The last turning part of a welding robot offers a tool face to ISO 9409-1-40-4-M6, 300 a year. Positions run outward from the outer face of a crossed roller bearing's inner ring, 25 mm bore and 8 mm wide, which this part carries. A lip seal of 30 mm bore runs from 0.4 to 4.4 mm, and the fixed ring round it ends at 4.5. Behind the bearing a clamp disc is drawn up by six M3 x 25 screws on a 17 mm circle, into threads from -13 to -17; two 3 mm pins on that circle reach out to +1. A 10 mm cable tube ends at -4. Inside go a 24.4 mm round circuit board on 7 mm spacers with two M2 screws on a 19.2 mm circle, in line with the pins, and from the side an M10 x 0.75 socket 11 mm long and an M6 x 0.5 button 10.3 mm long. Peak torque is 22 N m, the load 3 kg, the rating IP66.

The tool's M6 screws go in and out for years, so I choose 7075-T6 for its threads, and plate it with nickel to give the lip seal a hard track. The body is turned from a slug; the tool face is finished on the mill and the side threads in a jig.

The standard's 25 mm recess runs 16.5 mm deep and becomes the room for the board. Its floor takes the heads of the six hub screws. A 57 mm rim leaves 16 mm of wall round it, enough for socket and button to enter from the side. It is wider than the standard's 50 mm outer pilot, so tools must centre in the recess. Socket and button stand at 135° and 65°, between the M6 threads. Their heads find no flat on the round rim, so threadlocker must seal their threads against water. The rim starts 5 mm out, 0.5 mm clear of the fixed ring.

Seal neck, bearing seat and hub end are ground together, the hub 0.01 to 0.02 mm shorter than its bearing, so that the clamp disc grips the ring. At 22 N m each pin carries 22 / (2 x 0.0085) = 1.3 kN. An O-ring groove in the face seals against the tool.

The part in CadQuery (millimetres):

```python
"""Tool flange. ISO 9409-1-40-4-M6.

z runs outward from the axis of the last joint's side port; the outer face of the bearing's inner ring lies at z = 38.
"""

import math
import cadquery as cq

EDGE = 0.5  # lead-in chamfer
FINE = 0.3  # chamfer on thin walls
DOWEL_FIT = 0.02  # a reamed hole under its dowel to grip it, or over to slide on it
PITCH = {2: 0.4, 6: 1}
SPIGOT = 8  # length of each spigot, and width of the band over its screws
RUNNING_GAP = 0.5  # between a front ring and the next link

SEAL = 4  # width of both lip seals
CORD = 1
CORD_GROOVE = (1.5, 0.8)  # width and depth of an O-ring's groove in a face
NIP = 0.015  # each output hub is ground 0.01 to 0.02 shorter than the inner ring of its own roller bearing, so the clamp disc grips the ring and stays flat
HUB_PIN = (3, 18)  # dowels in the nut ring: they clock flexspline, clamp and output flange, and carry the torque

FRONT = 43
ROLLER_D, ROLLER_W = 25, 8
SEAL_D = 30
CLAMP_T, BOSS_T, NUT_T = 2, 3, 4
HUB_CIRCLE, HUB_PINS, HUB_SCREWS, HUB_SCREW, HUB_SINK = 17, 2, 6, 3, 4.5
TUBE_OD = 10

Z_ROLLER = FRONT - RUNNING_GAP - SEAL - EDGE
Z_CLAMP = Z_ROLLER - ROLLER_W
Z_HUB = Z_CLAMP + NIP
Z_PIN = Z_CLAMP - CLAMP_T - BOSS_T - NUT_T + HUB_PIN[1]

FLANGE_D, FLANGE_FACE = 57, 63
ISO_CIRCLE, ISO_RECESS, ISO_PIN, ISO_PIN_ANGLE = 40, 25, 6, -45  # ISO 9409-1-40-4-M6
FLANGE_CORD = 28  # bore of the O-ring in its face
FLANGE_PORTS_AT, SOCKET_ANGLE, DRAG_ANGLE = 54, 135, 65
SOCKET_D = 10
DIMPLE = (2, 0.5)
FLANGE_DIMPLE_AT = 61
FLANGE_BOARD_CIRCLE = 19.2
FLANGE_BOARD_THREAD = 4.4
BUTTON_THREAD = 6


def circle_of(diameter, count, start=None):
    """Evenly spaced (x, y); the first lies half a pitch off +x unless start says otherwise."""
    start = 180 / count if start is None else start
    return [(diameter / 2 * math.cos(a), diameter / 2 * math.sin(a)) for a in (math.radians(start + 360 * k / count) for k in range(count))]


def level(z):
    return cq.Workplane("XY", origin=(0, 0, z))


def pilot_depth(d, depth):
    return depth + 2 * PITCH[d]


def blind_thread(d, depth):
    """A tapped hole from z = 0 down, with the tap drill's run-out and point."""
    r, low = (d - PITCH[d]) / 2, -pilot_depth(d, depth)
    return (
        cq.Workplane("XZ")
        .polyline([(0, 0), (d / 2, 0), (d / 2, -depth), (r, -depth), (r, low), (0, low - r * math.tan(math.radians(20)))])
        .close()
        .revolve(360, (0, 0), (0, 1))
        .val()
    )


def blind_threads(points, z, d, depth):
    thread = blind_thread(d, depth)
    return level(z).pushPoints(points).eachpoint(lambda loc: thread.moved(loc), useLocalCoordinates=True)


ISO_THREAD, ISO_PIN_DEPTH = 11, 6
ISO_PIN_AT = circle_of(ISO_CIRCLE, 1, ISO_PIN_ANGLE)[0]


def tool_flange_section():
    """Seal neck, bearing seat and bore are the same on every output. Neck, seat and end are ground together."""
    recess, rim = ISO_RECESS / 2, FLANGE_D / 2
    neck, seat, bore = SEAL_D / 2, ROLLER_D / 2, (TUBE_OD + 0.1) / 2
    return cq.Workplane("XZ").polyline([
        (recess + EDGE, FLANGE_FACE),
        (rim - 1, FLANGE_FACE),
        (rim, FLANGE_FACE - 1),
        (rim, FRONT + EDGE),
        (rim - EDGE, FRONT),
        (neck, FRONT),
        (neck, Z_ROLLER + FINE),
        (neck - FINE, Z_ROLLER),
        (seat, Z_ROLLER),
        (seat, Z_HUB + FINE),
        (seat - FINE, Z_HUB),
        (bore + FINE, Z_HUB),
        (bore, Z_HUB + FINE),
        (bore, FLANGE_FLOOR - FINE),
        (bore + FINE, FLANGE_FLOOR),
        (recess, FLANGE_FLOOR),
        (recess, FLANGE_FACE - EDGE),
    ]).close()


def on_rim(d, angle, z):
    a = math.radians(angle)
    return cq.Workplane(cq.Plane(
        origin=(d / 2 * math.cos(a), d / 2 * math.sin(a), z),
        xDir=(0, 0, -1),
        normal=(math.cos(a), math.sin(a), 0),
    ))


def flange_port(angle):
    return on_rim(FLANGE_D, angle, FLANGE_PORTS_AT)


FLANGE_FLOOR = FRONT + SPIGOT - HUB_SINK  # under the heads of the hub screws
FLANGE_BOARD_SCREWS = circle_of(FLANGE_BOARD_CIRCLE, 2, 0)

flange = tool_flange_section().revolve(360, (0, 0), (0, 1))
flange = (
    flange.copyWorkplane(level(FLANGE_FACE))
    .circle((FLANGE_CORD + CORD + CORD_GROOVE[0]) / 2)
    .circle((FLANGE_CORD + CORD - CORD_GROOVE[0]) / 2)
    .cutBlind(-CORD_GROOVE[1])
)
flange = (
    flange.copyWorkplane(level(Z_HUB))
    .pushPoints(circle_of(HUB_CIRCLE, HUB_PINS, 0))
    .circle((HUB_PIN[0] + DOWEL_FIT) / 2)
    .cutBlind(Z_PIN - Z_HUB + EDGE)
)
flange = flange.cut(blind_threads(FLANGE_BOARD_SCREWS, FLANGE_FLOOR, 2, FLANGE_BOARD_THREAD))
flange = flange.copyWorkplane(on_rim(FLANGE_D, SOCKET_ANGLE, FLANGE_DIMPLE_AT)).hole(DIMPLE[0], DIMPLE[1])
flange = (
    flange.copyWorkplane(level(FLANGE_FACE))
    .pushPoints(circle_of(HUB_CIRCLE, HUB_SCREWS))
    .hole(HUB_SCREW + 0.3)
)
flange = flange.cut(blind_threads(circle_of(ISO_CIRCLE, 4, 0), FLANGE_FACE, 6, ISO_THREAD))
flange = (
    flange.copyWorkplane(level(FLANGE_FACE))
    .pushPoints([ISO_PIN_AT])
    .hole(ISO_PIN, ISO_PIN_DEPTH + 1)
)
for angle, d in ((SOCKET_ANGLE, SOCKET_D), (DRAG_ANGLE, BUTTON_THREAD)):
    flange = flange.copyWorkplane(flange_port(angle)).hole(d, (FLANGE_D - ISO_RECESS) / 2 + 2)

result = flange
```
